Design the removable cover for one room of a flameproof box that holds a robot's battery or electronics. The origin is the centre of the room's mouth, on the machined rim face.

The mouth is 178 x 304 with 15 corners. The rim has fourteen M8 threads: five along each long side at x = ±110.5 (y = 0, ±86.75, ±173.5), and two more at each end at x = ±36.8, y = ±173.5. An O-ring lies in the rim, 28.8 outside the mouth. Two lifting handles need M5 threads at x = ±48, y = ±48.5.

The joint must give a flame path of at least 25 mm, with a gap of 0.1 across any spigot. Test pressure is 1.5 MPa. Wiring comes up to 19 below the rim face, and the next room's identical cover is centred 246 away in x. Yearly need: 120.

A flat joint alone gives 17 mm from the mouth to the screw holes, short of 25. I add a spigot of 177.9 x 303.9, 14 long, which stays 5 above the wiring. Less its 0.8 lead-in it adds 13.2, for 30.2 in all.

The flange is 10 thick and 244 x 370. That covers the O-ring and leaves 2 to the next lid. At 1.5 MPa the area inside the O-ring pushes with 128 kN, or 9.1 kN a screw.

Three pockets in the spigot take out about 4.3 kg and leave a 12 mm border and two 11 mm ribs. The ribs lie under the handle screws, whose drilled holes would otherwise break through the 10 mm flange.

The blank is laser-cut from S355 plate with an ear at each end to hold it. Spigot, pockets and joint face are then milled, since the gap depends on them, and the lid is powder-coated with its joint masked. At 1.5 MPa its bending may reach yield, so that is to be proved by test.

The model, in build123d:

```python
"""Box lid. Spigot and flange each give over half of the flame path of 25 (IEC 60079-1, IIC); the O-ring lies outside the screws, clear of it."""

from build123d import *

PITCH = {2.5: 0.45, 3: 0.5, 4: 0.7, 5: 0.8, 6: 1, 8: 1.25, 10: 1.5, 12: 1.75}
CLEAR = {2.5: 2.9, 3: 3.4, 4: 4.5, 5: 5.5, 6: 6.6, 8: 9, 10: 11, 12: 13.5}
FLAME_GAP = 0.1  # across the spigot, IEC 60079-1
MOUTH = (178, 304, 15)
RIM_W = 33
LID_T = 10
LID_SPIGOT = 14
LID_LEAD_IN = 0.8
LID_BOLT_OUT = 21.5
LID_RIB_Y = 48.5
LID_HANDLE = (96, 36, 10)


def four(x, y, about=(0, 0)):
    """The corners of a rectangle."""
    return [(about[0] + i * x, about[1] + j * y) for i in (-1, 1) for j in (-1, 1)]


LID_SCREWS = [(i * (MOUTH[0] / 2 + LID_BOLT_OUT) / 3, j * (MOUTH[1] / 2 + LID_BOLT_OUT) / 2) for i in (-3, -1, 1, 3) for j in range(-2, 3) if abs(i) == 3 or abs(j) == 2]
LID_HANDLE_SCREWS = four(LID_HANDLE[0] / 2, LID_RIB_Y)
CUT, MIDDLE = Mode.SUBTRACT, ((0, 0),)


def outline(points, on=Plane.XY):
    """A polygon; a third number rounds that corner."""
    area = sum(a[0] * b[1] - a[1] * b[0] for a, b in zip(points, [*points[1:], points[0]]))
    with BuildSketch(on) as sketch:
        Polygon(*[p[:2] for p in (points if area > 0 else points[::-1])], align=None)
        for x, y, radius in (p for p in points if len(p) > 2):
            fillet(sketch.vertices().sort_by_distance((x, y, 0))[0], radius)
    return sketch.sketch


def block(size, z0, z1, at=MIDDLE, on=Plane.XY, mode=Mode.ADD):
    """Rectangles of (length, width) or (length, width, corner radius), from z0 to z1."""
    with BuildSketch(on.offset(z0)) as sketch:
        with Locations(*at):
            RectangleRounded(*size) if len(size) > 2 else Rectangle(*size)
    extrude(sketch.sketch, z1 - z0, mode=mode)


def disc(d, z0, z1, at=MIDDLE, on=Plane.XY, mode=Mode.ADD):
    with BuildSketch(on.offset(z0)) as sketch:
        with Locations(*at):
            Circle(d / 2)
    extrude(sketch.sketch, z1 - z0, mode=mode)


def holes(d, z0, z1, at=MIDDLE, on=Plane.XY):
    disc(d, z0, z1, at, on, CUT)


def turned(*steps, mode=Mode.ADD):
    """Revolves a section of (diameter, z) corners about Z; a third number chamfers that corner."""
    corners, points = [Vector(s[0] / 2, s[1]) for s in steps], []
    for k, (step, corner) in enumerate(zip(steps, corners)):
        beside = (corners[k - 1], corners[(k + 1) % len(steps)])
        points += [corner + (other - corner).normalized() * step[2] for other in beside] if len(step) > 2 else [corner]
    revolve(outline([(p.X, p.Y) for p in points], Plane.XZ), Axis.Z, mode=mode)


def shaped_holes(steps, z, way, at, on):
    """Holes of one section (diameter, depth), from height z upward (way 1) or downward (way -1)."""
    with BuildPart(mode=Mode.PRIVATE) as tool:
        turned(*[(d, z + way * depth) for d, depth in steps])
    with Locations(*[on.location * Pos(x, y) for x, y in at]):
        add(tool.part, mode=CUT)


def tapped(m, z0, z1, at=MIDDLE, on=Plane.XY):
    """Blind tapped holes from the face at z0 to z1; the drill goes two pitches further."""
    core, deep = m - PITCH[m], abs(z1 - z0)
    drilled = deep + 2 * PITCH[m]
    shaped_holes([(0, 0), (m, 0), (m, deep), (core, deep), (core, drilled), (0, drilled + 0.3 * core)], z0, 1 if z1 > z0 else -1, at, on)


def grown(size, by, radius):
    return size[0] + 2 * by, size[1] + 2 * by, radius


with BuildPart() as lid:
    block(grown(MOUTH, RIM_W, RIM_W - LID_BOLT_OUT), 0, LID_T)
    block(grown(MOUTH, -FLAME_GAP / 2, MOUTH[2] - FLAME_GAP / 2), -LID_SPIGOT, 0)
    chamfer(lid.faces().sort_by(Axis.Z)[0].edges(), LID_LEAD_IN)
    block((MOUTH[0] - 24, 86, 12), -LID_SPIGOT, 0, [(0, k * LID_RIB_Y) for k in (-2, 0, 2)], mode=CUT)  # leaves two ribs
    tapped(5, LID_T, LID_T - 8, LID_HANDLE_SCREWS)
    holes(CLEAR[8], 0, LID_T, LID_SCREWS)

result = lid.part
```
